- One-way drive between a toy's axle and its left wheel: it must turn the wheel forward and slip when the axle reverses.
- Datum: the axle's line, and a shoulder on it that faces right.
- Axle: 2.0 mm thick, knurled, to the right of the shoulder; 2.5 mm beyond it.
- The wheel has a drum that is open to the right, its floor 0.1 mm left of the shoulder. Inside are eight saw teeth, crests at 4.1 mm radius and roots at 4.4 mm.
- A bearing boss ends 3.5 mm right of the shoulder.
- Forward torque: 1.7 mNm running, 7 mNm with the motor stalled.
- Slipping may take 1 mNm at most, since the motor must also turn the toy.
- Room air, dry or damp; 200,000 pieces a year.

Slipping calls for soft springs and driving for stiff struts. I get both from two curved arms on one hub, moulded in PA6, which stands repeated bending.

Each arm is 0.6 mm thick and 1 mm wide over its springing length. Its tip stands at 4.55 mm radius when free, so it presses into the 4.4 mm roots with 0.15 mm of preload. I estimate a slip torque of 0.4 to 0.8 mNm between damp and dry nylon; that has to be tested.

At stall each tip pushes with about 7/4.25/2 = 0.8 N. The arms grow from thick roots and run 0.2 mm under the tooth crests. If they bow outward under load, the crests back them. Two arms opposite each other match the even number of teeth, so they share the drive.

The hub, 3.7 mm across and 2.9 mm long, is pressed on by a 1.94 mm bore until it meets the shoulder. Its free end stays 0.6 mm off the boss, room for the cut gate.

The model, in build123d:

```python
"""Ratchet."""

import math
from functools import cache
from build123d import *

RIGHT = (-1, 0, 0)
DRAFT = 1.0
TIGHT = 0.06  # interference of press fits
LEAD_IN = 0.3
PRESS_LEAD = 0.1
RATCHET_SEAT_D = 2
RATCHET_BORE = RATCHET_SEAT_D - TIGHT
RATCHET_X = (8.7, 9.7)
RATCHET_HUB = (6.8, 3.7)
INNER_R = (4.1, 4.4)
ARM_T = 0.6
ARM_SET = 0.15
ARM_GAP = 0.2  # between the ratchet's arms and the crests of the inner teeth


def lean(length, angle=DRAFT):
    return abs(length) * math.tan(math.radians(angle))


def polar(r, angle):
    return r * math.cos(math.radians(angle)), r * math.sin(math.radians(angle))


def peg(a, b, d, draft=DRAFT):
    """A round boss or core from its root a to its free end b, where it is d across."""
    way = Vector(b) - Vector(a)
    if not draft:
        return Solid.make_cylinder(d / 2, way.length, Plane(a, z_dir=way))
    return Solid.make_cone(d / 2 + lean(way.length, draft), d / 2, way.length, Plane(a, z_dir=way))


def lead_in(mouth, inward, d, by=LEAD_IN):
    """The chamfer that is cut from a bore's mouth, which it opens by so much a side."""
    return Solid.make_cone(d / 2 + by, d / 2 - by / 6, LEAD_IN * 7 / 6, Plane(mouth, z_dir=inward))


def disc(x0, x1, d, y=0, z=0, draft=0):
    return peg((x0, y, z), (x1, y, z), d, draft)


@cache
def make_ratchet():
    """Two spring arms, pressed against the axle's shoulder, which lies at x = 9.7; +x points left. Their tips lie in the left wheel's inner teeth.

    Each grows from a thick root and runs close under the teeth, whose crests back it when it drives hard.
    """
    tip, back = INNER_R[1] + ARM_SET, INNER_R[0] - ARM_GAP
    rim = [(1.6, -135), (3.1, -88), (3.8, -58), (back, -30), (back, 0), (3.95, 35), (4.2, 66), (tip, 89)]  # the arm's outer edge: radius, angle
    hollow = [(1.7, -10), (2, -35), (2.5, -41), (3, -34), *((r - ARM_T, angle + 2) for r, angle in rim[4:-1]), (tip - ARM_T - 0.1, 89)]
    with BuildSketch() as arm:
        with BuildLine():
            outer, inner = Spline([polar(*p) for p in rim]), Spline([polar(*p) for p in hollow])
            Line(outer @ 0, inner @ 0)
            Line(outer @ 1, inner @ 1)
        make_face()
    with BuildPart() as ratchet:
        with BuildSketch(Plane.YZ.offset(RATCHET_X[0])):
            with PolarLocations(0, 2):
                add(arm.sketch)
        extrude(amount=RATCHET_X[1] - RATCHET_X[0], dir=(1, 0, 0))
        add(disc(RATCHET_HUB[0], RATCHET_X[1], RATCHET_HUB[1]))
        add([disc(RATCHET_HUB[0], RATCHET_X[1], RATCHET_BORE), lead_in((RATCHET_X[1], 0, 0), RIGHT, RATCHET_BORE, PRESS_LEAD)], mode=Mode.SUBTRACT)
    return ratchet.part


result = make_ratchet()
```
